This is the pipette's inner frame. It sets the piston's stroke, where 0.04 mm matters, in any lab humidity. Levels count from the tip seat's end.

- Counter base: 17 mm spigot from 106, with a 3 mm wide barb on each side at 108, 0.8 proud. It snaps in from below.
- Figure rings, 16.2 mm across, 120 to 137.4, read from one side through the handle's window, 5.5 x 22.5 mm, centred at 125 and 1.5 behind the axis. Pinion axle 1.5 mm, 10.5 behind the axis, top at 137.5; pinions end at 133.4.
- Click spring: 16.5 mm across its ears, top at 138.2.
- Nut, 14.4 mm, with two 2.2 mm slots 174° apart: stops at 176.3, slides up to 16.1 down without turning.
- Stop cup, 16.6 mm flange: stops at 178.3 under 25 N. An 8.2 mm nose passes through.
- Calibration nut: M18 x 1 from 193.2.
- Ejector: 3.2 mm spring, seated at 143, 12.7 behind; ribs 6.2 mm apart outside stop there with 30 N.
- Handle bore: 19.9 mm wide at 106; hold tight above 191.

Both ends of the stroke and the calibration thread go into one piece, so no joint lies between them. I mould it in PBT with 30% glass: stiff, and it takes up very little water.

It is a 19.6 mm barrel. A 2 mm ledge at 176.3 stops the nut from below and the cup from above, with an 8.9 mm hole for the nose. Two ribs, 174° apart, keep the nut from turning and let it in only one way round. The bores widen toward their open ends, so a core draws from below and a threaded one unscrews from above.

A slot 9.6 mm wide through front and back makes room for the pinions. It also leaves two legs, which spring over the barbs until these sit in their eyes.

The lug behind holds the axle's end and carries the ejector's spring pin. Its 30 N act 3 mm out from the barrel; counting only the 5.2 x 3.4 mm above the axle's hole, that is about 6 MPa.

The part in CadQuery (millimetres):

```python
"""Core frame."""

from math import cos, radians, sin, sqrt, tan
import cadquery as cq

DRAFT = 0.55
PITCH = 1.25
TURNS = 9
BLOW_OUT = 3
SETTING = TURNS * PITCH
STROKE = SETTING + PITCH
FOOT_Z, TOP_Z, TOP_ANGLE, WALL = 83.5, 200, 7, 1.5
FRONT_R, BACK_X = (11.8, 13.2), (17.7, 18.8)  # at the foot, at the top
FACET_X, SIDE_ANGLE = (3.8, -5.8), 26
SEAM_X = -11
WINDOW_X, WINDOW_Z, WINDOW_W, WINDOW_L = -1.5, 125, 5.5, 22.5
PANE_Y = 11.35
OVER_Z = TOP_Z + 4  # clear above the sloping top
LUG_X = -14.3
LUG_Z = 143
EJECTOR_SPRING_X = -12.7
SPRING_PIN_L = 14
MODULE = 0.75
RING_TEETH = 20
PINION_TEETH = 8
AXLE_X = -MODULE * (RING_TEETH + PINION_TEETH) / 2
RING_Z = 120
RING_PITCH = 5.7
UNITS_H = 6
UNITS_Z = RING_Z + 2 * RING_PITCH
PINION_Z = 122
PINION_HUB_R = 1.65
AXLE_HOLE = 1.6
AXLE_L = 20
AXLE_Z = 117.5
END_PLAY = 0.3
CORE_Z = 106
REGISTER_R = 8.5
BARB_Z = 108
BARB_W = 3
CLICK_T = 0.18
EAR_R = 8.25
CLICK_GAP = 0.6
CLICK_Z = UNITS_Z + UNITS_H + CLICK_GAP
CORE_R, BAND_Z, CORE_DROP, CORE_PRESS = 9.8, 191, 0.6, 0.04
CORE_SLOT_W, CORE_SLOT_R = 9.6, 1.5
SHOULDER_Z = 195
CUP_R = 8.3
CUP_FLOOR = 1.2
NOSE_HOLE_R = 4.45
CAL_Z = 190.5
CAL_SKIRT = 3.7
CAL_THREAD = 18
CAL_FOOT_Z = CAL_Z + CAL_SKIRT - 1
CUP_Z = SHOULDER_Z - STROKE - CUP_FLOOR
LEDGE_TOP_Z = CUP_Z - BLOW_OUT
LEDGE_Z = LEDGE_TOP_Z - 2
NUT_R = 7.2
RIB_W = 2
RIB_R = 6.1
RIB_ANGLE = 93  # to either side, so 174 degrees apart: the nut fits one way


def top_z(x, drop=0):
    """Height of the handle's sloping top face at x."""
    return TOP_Z - drop + x * tan(radians(TOP_ANGLE))


def handle_sizes(z):
    """Front radius, half width and depth of the back of the handle at a level."""
    share = (z - FOOT_Z) / (TOP_Z - FOOT_Z)
    r, back = (a + (b - a) * share for a, b in (FRONT_R, BACK_X))
    return r, sqrt(r**2 - FACET_X[0] ** 2), back


def handle_section(z, inset=0):
    """The handle's outline at z: round front, window facets, sloping flanks, flat back."""
    r, w, back = (size - inset for size in handle_sizes(z))
    front, rear = sqrt(r**2 - w**2), FACET_X[1] + inset * tan(radians(SIDE_ANGLE / 2))
    back_w = w - (rear + back) * tan(radians(SIDE_ANGLE))
    return (
        cq.Workplane("XY", origin=(0, 0, z))
        .moveTo(front, -w)
        .threePointArc((r, 0), (front, w))
        .lineTo(rear, w)
        .lineTo(-back, back_w)
        .lineTo(-back, -back_w)
        .lineTo(rear, -w)
        .close()
        .val()
    )


def revolved(*profile):
    """A body of revolution about Z from its corners: (radius, z)."""
    return cq.Workplane("XZ").polyline(profile).close().revolve(360, (0, 0, 0), (0, 1, 0))


def window_seat(depth, wider=0):
    """The window's bevelled opening, from the pane's outer face inward."""
    return (
        cq.Workplane("XZ", origin=(WINDOW_X, PANE_Y, WINDOW_Z))
        .rect(WINDOW_W + wider, WINDOW_L + wider)
        .extrude(depth, taper=10)
    )


def core_lower_room():
    """Counter chamber, seat of the click spring and the nut's way with its two ribs."""
    seat = CLICK_Z + CLICK_T
    room = revolved(
        (0, CORE_Z),
        (REGISTER_R + 0.17, CORE_Z),
        (EAR_R + 0.1, seat),
        (NUT_R + 0.5, seat),
        (NUT_R + 0.15, LEDGE_Z),
        (0, LEDGE_Z),
    )
    ribs = (
        cq.Workplane("XY", origin=(0, 0, LEDGE_Z))
        .polarArray(RIB_R + 2, -RIB_ANGLE, 2 * RIB_ANGLE, 2)
        .rect(4, RIB_W)
        .extrude(CLICK_Z - 0.2 - LEDGE_Z, taper=DRAFT)
    )
    # the slot for the pinions runs through both walls, and leaves two legs that spring over the barbs of the counter base
    lug = PINION_Z + 2 * RING_PITCH + END_PLAY
    slot_top = lug + 0.6
    foot_w = CORE_SLOT_W / 2
    top_w = foot_w - (slot_top - CORE_Z) * tan(radians(DRAFT))
    slot = (
        cq.Workplane("YZ")
        .polyline([(-foot_w, CORE_Z), (foot_w, CORE_Z), (top_w, slot_top), (-top_w, slot_top)])
        .close()
        .extrude(5 - AXLE_X, both=True)
        .edges("|X and >Z")
        .fillet(CORE_SLOT_R)
    )
    # boss and countersunk hole for the pinions' axle
    boss = cq.Workplane("XY", origin=(AXLE_X, 0, lug)).circle(PINION_HUB_R).extrude(0.6)
    hole_top = AXLE_Z + AXLE_L + 0.3 - lug
    axle_hole = revolved(
        (0, 0),
        (AXLE_HOLE / 2 + 0.4, 0),
        (AXLE_HOLE / 2, 0.7),
        (AXLE_HOLE / 2, hole_top),
        (0, hole_top),
    ).translate((AXLE_X, 0, lug))
    return room.cut(ribs).union(slot).cut(boss).union(axle_hole)


def core_upper_room():
    """The way of the stop cup, and the thread of the calibration nut."""
    return revolved(
        (0, LEDGE_Z),
        (NOSE_HOLE_R, LEDGE_Z),
        (NOSE_HOLE_R, LEDGE_TOP_Z),
        (CUP_R + 0.05, LEDGE_TOP_Z),
        (CUP_R + 0.19, CAL_FOOT_Z),
        (CAL_THREAD / 2, CAL_FOOT_Z),
        (CAL_THREAD / 2, OVER_Z),
        (0, OVER_Z),
    )


# the band that is tight in the handle
band = cq.Workplane(
    obj=cq.Solid.makeLoft([handle_section(z, WALL - CORE_PRESS) for z in (BAND_Z, OVER_Z)])
)
# it ends at the seam and below the sloping top
limits = (
    cq.Workplane("XZ")
    .polyline(
        [
            (SEAM_X, BAND_Z - 1),
            (20, BAND_Z - 1),
            (20, top_z(20, CORE_DROP)),
            (SEAM_X, top_z(SEAM_X, CORE_DROP)),
        ]
    )
    .close()
    .extrude(20, both=True)
)
core = band.intersect(limits)
core = core.cut(revolved((12, BAND_Z), (16, BAND_Z), (16, BAND_Z + 5.2), (12, BAND_Z + 5)))  # its corners are cored
core = core.union(cq.Workplane("XY", origin=(0, 0, CORE_Z)).circle(CORE_R).extrude(BAND_Z - CORE_Z))

# lug for the pinion axle, and on it the seat and the guide pin of the ejector spring
for height, width in ((11, 3.4), (2, 6.6)):
    core = core.union(
        cq.Workplane("XZ")
        .moveTo(LUG_X + 7 / 2, LUG_Z - height / 2)
        .rect(7, height)
        .extrude(width / 2, both=True, taper=DRAFT)
    )
spring_pin = revolved(
    (0, 0), (1.05, 0), (1, SPRING_PIN_L - 1), (0.6, SPRING_PIN_L + 0.5), (0, SPRING_PIN_L + 0.5)
)
core = core.union(spring_pin.translate((EJECTOR_SPRING_X, 0, LUG_Z - 0.5)))

core = core.cut(core_lower_room()).cut(core_upper_room()).cut(window_seat(5, wider=1.5))

# eyes for the barbs of the counter base
core = core.cut(
    cq.Workplane("XY", origin=(0, 0, BARB_Z)).box(BARB_W + 0.2, 30, 2.6, centered=(True, True, False))
)

result = core
```
